- Vertical leg between a multirotor's deck and its landing skid.
- Heights are from the leg's foot; angles run anticlockwise from above, from the outward side.
- A socket at each end is bored 40.2 and 44 deep. Their floors are 605 apart. An M3 peg enters each, 24 from its floor: at 90° below, at 0° above.
- Two clamped collars, bored 40.1, sit at 190 and 320. Their M3 pegs lie at 142.5° and 30° on one hand of leg, at 97.5° and 210° on the other.
- The lower collar's strut steadies the leg sideways.
- Landing on one side: 1.8 kN upward and 0.9 kN across, at the skid's axis 24 below the foot.
- Wet grass, mud and stones.
- 120 a year, both hands together.

I use 40 x 2.5 tube in 6061-T6, sawn to 605 mm and drilled in a jig. The sockets give the outside diameter; the wall is mine to choose.

The upward 1.8 kN is only 6 MPa over 295 mm². Bending decides: 900 N x 214 mm, from the skid's axis to the lower collar, is 193 N m. On a section modulus of 2.6 cm³ that is about 74 MPa, which leaves a good margin for a worse landing than planned.

The end peg holes are 3.4 mm. The collar peg holes are 3.2, because these pegs place the collars while their epoxy sets. I drill the collar holes for both hands in every leg. That adds two small holes and means that one spare can replace any of the four vertical legs.

The model, in CadQuery:

```python
"""Upright leg."""

import cadquery as cq

ARMS = 8
SECTOR = 360 / ARMS
ARM_Z = 720  # arm axes above the floor
CLEAR = {3: 3.4, 4: 4.5, 5: 5.5, 6: 6.6, 8: 8.2, 12: 12.5, 16: 17}
PEG_HOLE = 3.2  # for an M3 screw that places a sleeve or collar on its tube while the epoxy sets
DECK_T, DECK_GAP = 3, 96
DECK_LOW = ARM_Z - DECK_GAP / 2 - DECK_T
COLLAR_PEG = 120
STRUT_FOOT_Z, BAR_Z = 240, 370
LEG_D, LEG_WALL = 40, 2.5
SKID_SLEEVE_D = 52
SKID_Z = SKID_SLEEVE_D / 2
SOCKET_PEG = 24
UPRIGHT_SEAT = 14
TEE_R = 24


def tube(d, wall, length, holes=()):
    """A tube up z; holes are (diameter, z, angle) through one wall."""
    piece = cq.Workplane("XY").circle(d / 2).circle(d / 2 - wall).extrude(length)
    for size, z, angle in holes:
        drill = (
            cq.Workplane("YZ", origin=(d / 2, 0, z))
            .circle(size / 2)
            .extrude(-d / 4)
            .rotate((0, 0, 0), (0, 0, 1), angle)
        )
        piece = piece.cut(drill)
    return piece


def peg_holes(hand):
    """A leg's holes for the pegs of its strut and bar collars; hand is 1 or -1."""
    foot = TEE_R + SKID_Z
    return [
        (PEG_HOLE, STRUT_FOOT_Z - foot, hand * SECTOR / 2 + COLLAR_PEG),
        (PEG_HOLE, BAR_Z - foot, -hand * 90 + COLLAR_PEG),
    ]


UPRIGHT_TURN = -90  # an upright leg's flange lies along the skid
UPRIGHT_L = DECK_LOW - SKID_Z - TEE_R - UPRIGHT_SEAT
UPRIGHT_HOLES = [
    (CLEAR[3], SOCKET_PEG, 90),
    (CLEAR[3], UPRIGHT_L - SOCKET_PEG, 90 + UPRIGHT_TURN),
    *peg_holes(1),
    *peg_holes(-1),
]

result = tube(LEG_D, LEG_WALL, UPRIGHT_L, UPRIGHT_HOLES)
```
